All cables and hoses enter a robot's base through this part. It is wired on the bench and fitted with the harness. Datum: base seat (height), mid-plane (across, right positive from outside), outer back face (depth inward).

- Base: two M6 threads, ±135 across, depth 30.
- Hood over it: 326 inside, underside at 222, upper outer corner cut at 45° over 102; two M5 screws from above, ±120, depth 130.
- Motor connector on the slope: body 106 x 34, four M4 at ±65 and ±16 about its centre, which lies −85 across and 20 below the slope's middle.
- On the back, height 55: M20x1.5 at −125; M16x1.5 at −40, 0 and 40; M6 earth at 120. A second M6 earth at 80, height 85.
- Cables are pulled and plugged by hand. Wet dust.
- 400 a year.

If the connectors sat in the hood, nobody could remove it without unwiring them. One folded plate instead forms foot, back, slope and lip, and carries every inlet.

It is laser-cut from S235, 6 thick, and folded three times at an inside radius of 6. The thickness comes from the threads: M20x1.5 gets four turns and M6 six, so no nuts are needed behind the plate where the cables crowd. Threads are tapped in a jig after folding.

Bare S235 rusts in wet dust, and the earth passes through this plate from one M6 screw to the other. So the plate is painted black after tapping, with all threads masked. A spot of 20 mm round each earth hole, outside at 120 and inside at 80, stays free of paint. It is ground bright for the lug, as mill scale conducts badly, and greased once the lug is tight.

The plate is 322 wide, 2 mm clear of the hood on each side. The foot has two 7 mm holes for the base's screws. The lip lies under the hood and takes its two M5 screws, which ties the box together at the top.

The 45° face presents the heavy motor plug upward and outward. Its window is 112 x 36, which passes the connector's body and leaves its four screws in solid metal.

CAD program (OpenSCAD, mm):

```openscad
/*
Connector plate.

y is up, with the base seat at y = 19. The outer back face is at x = 608, and depth runs toward -x.
The mid-plane is at z = 161, and right, seen from outside, is toward -z.
*/

$fn = 96;
eps = 0.01;

function grid(xs, ys) = [for (x = xs, y = ys) [x, y]];
function at_centre(points, centre) = [for (p = points) p + centre];

BOX_X = [390, 610];
BOX_W = 330;
BOX_H = 224;
BOX_BEVEL = 102;
BOX_SEAT = 19;
PANEL_FOOT_SCREWS = grid([578], [-135, 135]);

HOOD_T = 2;
HOOD_TOP_SCREWS = grid([-120, 120], [88]);
PANEL_T = 6;
PANEL_W = BOX_W - 4 * HOOD_T;
PANEL_X = BOX_X[1] - 5;
PANEL_FLANGE = 45;
PANEL_FOOT = BOX_SEAT + PANEL_T / 2;
PANEL_LIP = BOX_SEAT + BOX_H - HOOD_T - PANEL_T / 2;

// The bends: inside radius, radius of the middle of the sheet, and [centre, start angle, end angle]
BEND_R = PANEL_T;
BEND_MID = BEND_R + PANEL_T / 2;
BEND_SETBACK = BEND_MID * tan(22.5);
BENDS = [
    [[PANEL_X - BEND_MID, PANEL_FOOT + BEND_MID], -90, 0],
    [[PANEL_X - BEND_MID, PANEL_LIP - BOX_BEVEL - BEND_SETBACK], 0, 45],
    [[PANEL_X - BOX_BEVEL - BEND_SETBACK, PANEL_LIP - BEND_MID], 45, 90]
];

// Middle of the sheet on each outer face, and the direction that the face looks in
PANEL_BACK = [[PANEL_X, BOX_SEAT], 0];
PANEL_BEVEL = [[PANEL_X - BOX_BEVEL / 2, PANEL_LIP - BOX_BEVEL / 2], 45];
PANEL_TOP = [[BOX_X[0], PANEL_LIP], 90];

MOTOR_INLET = [-85, -20];
MOTOR_INLET_WINDOW = [112, 36, 3];
MOTOR_INLET_SCREWS = at_centre(grid([-65, 65], [-16, 16]), MOTOR_INLET);
DATA_INLET = [-125, 55];
AIR_INLETS = [[-40, 55], [0, 55]];
SIGNAL_INLET = [40, 55];
EARTH_STUD = [80, 85];
CABINET_EARTH = [120, 55];  // a screw of its own for the earth lead from the cabinet

// Painted after tapping, with all threads masked. A spot of 20 mm stays bare for each earth lug: outside at CABINET_EARTH, inside at EARTH_STUD
PANEL_TAPS = [  // face, places, diameter
    [PANEL_BEVEL, MOTOR_INLET_SCREWS, 4],
    [PANEL_BACK, [DATA_INLET], 20],
    [PANEL_BACK, concat(AIR_INLETS, [SIGNAL_INLET]), 16],
    [PANEL_BACK, [EARTH_STUD, CABINET_EARTH], 6],
    [PANEL_TOP, [for (p = HOOD_TOP_SCREWS) [p.x, -p.y]], 5]
];

function arc(centre, r, start, end) =
    let (n = ceil((end - start) * $fn / 360))
    [for (i = [0:n]) let (t = start + (end - start) * i / n) centre + r * [cos(t), sin(t)]];

// One skin of the sheet, from foot to lip, with radius r in the bends
function skin(r) = concat(
    [[PANEL_X - PANEL_FLANGE, PANEL_FOOT + BEND_MID - r]],
    [for (b = BENDS) each arc(b[0], r, b[1], b[2])],
    [[PANEL_X - BOX_BEVEL - PANEL_FLANGE, PANEL_LIP - BEND_MID + r]]
);

function reversed(points) = [for (i = [len(points) - 1:-1:0]) points[i]];

// The section of the bent sheet
module folded() {
    polygon(concat(skin(BEND_R + PANEL_T), reversed(skin(BEND_R))));
}

module oblong(w, h, r) {
    offset(r = r) square([w - 2 * r, h - 2 * r], center = true);
}

// x to the right, y up along the face, z outward from its surface
module on_face(face) {
    translate([face[0].x, face[0].y, PANEL_W / 2])
        rotate([0, 90, face[1]])
            translate([0, 0, PANEL_T / 2])
                children();
}

difference() {
    linear_extrude(PANEL_W) folded();

    on_face(PANEL_BEVEL)
        translate([MOTOR_INLET.x, MOTOR_INLET.y, -PANEL_T - eps])
            linear_extrude(PANEL_T + 2 * eps)
                oblong(MOTOR_INLET_WINDOW[0], MOTOR_INLET_WINDOW[1], MOTOR_INLET_WINDOW[2]);

    for (tap = PANEL_TAPS, p = tap[1])
        on_face(tap[0])
            translate([p.x, p.y, -PANEL_T - eps])
                cylinder(d = tap[2], h = PANEL_T + 2 * eps);

    for (p = PANEL_FOOT_SCREWS)
        translate([p.x, BOX_SEAT - eps, PANEL_W / 2 - p.y])
            rotate([-90, 0, 0])
                cylinder(d = 7, h = PANEL_T + 2 * eps);
}
```
